- Passes a robot arm's shoulder torque from the reducer's output cup to the arm: 105 N m rated, 157 at the peak.
- Datum: the outer face of the arm's side plate, on the shoulder's axis; outward is positive.
- Arm: the plate is 6.35 thick with a 20.2 mm hole. Behind it, a spool has a 20 mm bore, 4.15 deep, that must be centred.
- Cup: its flat end lies at +15.85 and has a 20 mm bore to be centred too.
- Eight M6 screws on a 30 mm circle and four 3 mm spring pins on 34 mm pass from the cup into the spool. The screws are tightened to 15 N m.
- A 40 × 52 × 7 mm bearing, from +3.65 to +10.65, carries this side of the arm.
- One a year.

The screws do the main work. At 15 N m each M6 pulls about 12.5 kN, so eight clamp with 100 kN. With friction of 0.15 on a 15 mm radius they hold 225 N m, above the 157 N m peak, and the four pins are a reserve. The screws must be of class 12.9: the common 8.8 bears only about 10 N m, and eight of those would hold 150 N m, short of the peak.

That clamp presses on the small ring of metal under the cup, about 590 mm² after the holes and the edge's chamfer, with some 170 MPa. I therefore take 7075-T6, which has far more in hand than common 6061.

Everything is round, so it is turned, then drilled in a jig. A 19.98 mm spigot, 10 mm long, passes through the arm's plate and 3.65 mm into the spool; another, 4 mm long, centres the cup. The bearing's journal is 40 mm with a light press, against a 44 mm shoulder that sets its place. The pins' 3.1 mm holes leave 1.45 mm of wall under the journal, which is the tightest spot. A 12 mm bore saves weight.

CAD program (build123d, mm):

```python
"""Output hub. z runs outward along the shoulder's axis from the middle of the arm; the datum, the side plate's outer face, lies at z = 50.35."""

import math
from build123d import *

T6 = 6.35
CLEAR = {3: 3.4, 4: 4.5, 5: 5.5, 6: 6.6, 8: 9.0}
PIN_HOLE = {3: 3.1, 4: 4.1, 6: 6.1}  # H12, for ISO 8752 spring pins
EDGE = 0.4  # lead-in chamfer of turned pieces
RUN = 0.04  # running clearance, taken off the shaft
K5 = 0.004
WAVE_DEEP = 21.8
WAVE_OUT_PCD = 30
WAVE_SCREW, WAVE_PIN_PCD, SPIGOT = 6, 34, (20, 10)  # the cup's own screws and pins; diameter and length of the spigot that is centred in the spool
WAVE_Z = 88
WAVE_BEARING_Z = 54
ARM_HALF = 44
UP = (0, 0, 1)
HANG = (Align.CENTER, Align.CENTER, Align.MAX)


def on(at, way=UP, x=None):
    """A place on a face: z points out of the material."""
    return Location(Plane(origin=at, x_dir=x, z_dir=way))


def spots(points, z=0, way=UP):
    return [on((x, y, z), way) for x, y in points]


def polar(r, angle, at=(0, 0)):
    return at[0] + r * math.cos(math.radians(angle)), at[1] + r * math.sin(math.radians(angle))


def bolts(count, pcd, z=0, way=UP, start=0, at=(0, 0)):
    return spots([polar(pcd / 2, start + 360 * k / count, at) for k in range(count)], z, way)


def between_bolts(count, pcd, z=0, way=UP):
    """Places for half as many pins, midway between the screws of a circle of eight, or of four that start at 45 degrees."""
    return bolts(count // 2, pcd, z, way, 22.5 * (count == 8))


def holes(places, d, depth):
    with Locations(*places):
        Cylinder(d / 2, depth, align=HANG, mode=Mode.SUBTRACT)


def half_section(points, edge=EDGE):
    """The (radius, z) outline of a round piece, anticlockwise, with its outer corners chamfered."""
    out = []
    for before, p, after in zip(points[-1:] + points, points, points[1:] + points[:1]):
        a, b = Vector(before) - Vector(p), Vector(after) - Vector(p)
        cut = min(edge, a.length / 3, b.length / 3)
        square = cut and p[0] > 0 and abs(a.dot(b)) < 1e-6 and b.cross(a).Z > 0
        out += [Vector(p) + a.normalized() * cut, Vector(p) + b.normalized() * cut] if square else [Vector(p)]
    return Face(Wire.make_polygon([(p.X, 0, p.Y) for p in out]))


def stepped(outside, inside=(), edge=EDGE):
    """A half section from (diameter, from z, to z) steps, outside and inside, each from the bottom up."""
    wall = lambda steps: [(d / 2, z) for d, *span in steps for z in span]
    return half_section(wall(outside) + wall(inside or [(0, outside[0][1], outside[-1][2])])[::-1], edge)


def output_pattern(side, z, depth, way=UP, tapped=False):
    """Screws and pins round the shoulder's axis: side 1, used here, is the cup's pattern; side -1, for the arm's other side, has smaller screws and thicker pins."""
    thread, pin, pcd = (WAVE_SCREW, 3, WAVE_PIN_PCD) if side > 0 else (4, 4, WAVE_OUT_PCD)
    holes(bolts(8, WAVE_OUT_PCD, z, way), thread if tapped else CLEAR[thread], depth)
    holes(between_bolts(8, pcd, z, way), PIN_HOLE[pin], depth)


z0, end, (d, length) = ARM_HALF + T6, WAVE_Z - WAVE_DEEP, SPIGOT
with BuildPart() as hub:
    revolve(stepped([(d - RUN / 2, z0 - length, z0), (44, z0, WAVE_BEARING_Z), (40 + K5, WAVE_BEARING_Z, end), (d - RUN / 2, end, end + 4)], [(12, z0 - length, end + 4)]), Axis.Z)
    output_pattern(1, end, end - z0)

result = hub.part
```
